In a small electric gripper, a crosshead slides along the tool's axis and swings each finger through a rocking piece. Design that piece. The datum is its fixed pivot.

- Fixed pivot: a 4 mm pin in a slot 12.4 mm wide.
- Finger: a second 4 mm pin, 60 mm from the first, also in a 12.4 mm slot. With the jaws closed it lies straight ahead, parallel to the tool's axis; open, it has swung 55° outward.
- Crosshead: of steel, with a groove 8.06 mm high, 14 to 22 mm inboard of the pivot. It moves from 7.85 mm ahead of the pivot (open) to 7.85 mm behind it (closed).
- Load: up to 700 N from the crosshead.
- A link 10 mm wide swings parallel to it in the same slots, its centre line at least 14 mm inboard. Its own fixed pin is 14 mm inboard of the pivot and 22 mm ahead of it.
- Dry rooms, no lubrication.
- 240 a year.

The groove travels 15.7 mm while the finger swings 55°. A lever of 17 mm that swings evenly to both sides gives just that: 2 × 17 × sin 27.5° = 15.7. With the jaws closed the lever therefore points 27.5° back.

Its end is a round of 8 mm, which rolls and slides in the 8.06 mm groove. The neck is 5 mm high and 12 thick. Where it meets the eye, 700 N × 12 mm / (12 × 5² / 6) = 168 MPa. That load returns with every grip, so I take 7075-T6, which yields at about 500 MPa and bears about 160 MPa of alternating stress. From 0 to 168 MPa is 84 MPa to each side of a mean of 84, and the rounded corner raises the swing by some 30%, to 109 MPa. At that mean the alloy bears 160 × (1 − 84 / 570) = 136 MPa, so the neck holds as long as it is bare.

The long arm is 10 mm wide with round ends, 5 mm beyond each pin, and so clears the parallel link by 4 mm. The lever stays behind that link: with the jaws open, its round comes nearest to the link's eye, and √(1.08² + 14.15²) − 4 − 5 = 5.2 mm remain. The eyes are reamed to 4.05 mm to turn on the pins. A coat for colour alone is too thin: rubbing dry on steel pins and in a steel groove, it wears through, and the 7075 under it galls. I therefore have the piece hard-anodised 20 µm thick and dyed black, in both eyes, on the lever's round and on the sides that rub in the slots. Only the neck and its corners are masked and stay bare, because that coat can cost the alloy half its fatigue strength. The long arm can spare that: even across the eye it sees no more than 700 N × 17 mm / (12 × (10³ − 4.05³) / 60) = 64 MPa, or 32 MPa to each side, and coated it bears 80 × (1 − 32 / 570) = 76 MPa. The coat adds 0.01 mm to each face: the eyes close to 4.03 mm, the round grows to 8.02 mm and the piece to 12.02 mm thick, which all still have play. The piece is flat, so one outline is milled from plate. Inner corners of 2.1 mm suit a 4 mm cutter.

CAD program (build123d, mm):

```python
"""Knuckle."""

import math
from functools import cache
from build123d import *

FINGER_LINK = 60
FINGER_OPEN = 55
LINK_T = 12
LINK_W = 10
EYE_D = 4.05
LEVER = 17
LEVER_END = 8
DOWN = (Align.CENTER, Align.CENTER, Align.MAX)


def polar(r, angle):
    return r * math.cos(math.radians(angle)), r * math.sin(math.radians(angle))


def drill(spots, d, depth, on=Plane.XY):
    """Holes down from a plane."""
    with Locations(on), Locations(*spots):
        Cylinder(d / 2, depth, align=DOWN, mode=Mode.SUBTRACT)


def level(z, down=False):
    return Plane((0, 0, z), x_dir=(1, 0, 0), z_dir=(0, 0, -1 if down else 1))


def link_outline():
    with BuildSketch() as s:
        with Locations((0, FINGER_LINK / 2)):
            SlotCenterToCenter(FINGER_LINK, LINK_W, rotation=90)
    return s.sketch


@cache
def make_knuckle():
    """A finger link with a lever, whose round end lies in the crosshead.
    Drawn before its hard anodising, which is 20 µm thick everywhere but on the neck and its corners: these stay bare."""
    end = polar(LEVER, 180 + FINGER_OPEN / 2)
    with BuildPart() as p:
        with BuildSketch() as s:
            add(link_outline())
            with Locations(Vector(end) / 2):
                Rectangle(LEVER, 5, rotation=FINGER_OPEN / 2)
            with Locations(end):
                Circle(LEVER_END / 2)
            fillet([v for v in s.vertices() if 3 < Vector(v).length < LEVER - 1 and v.X < 0 and v.Y < 5], 2.1)
        extrude(amount=LINK_T / 2, both=True)
        drill([(0, 0), (0, FINGER_LINK)], EYE_D, LINK_T, level(LINK_T / 2))
    return p.part


result = make_knuckle()
```
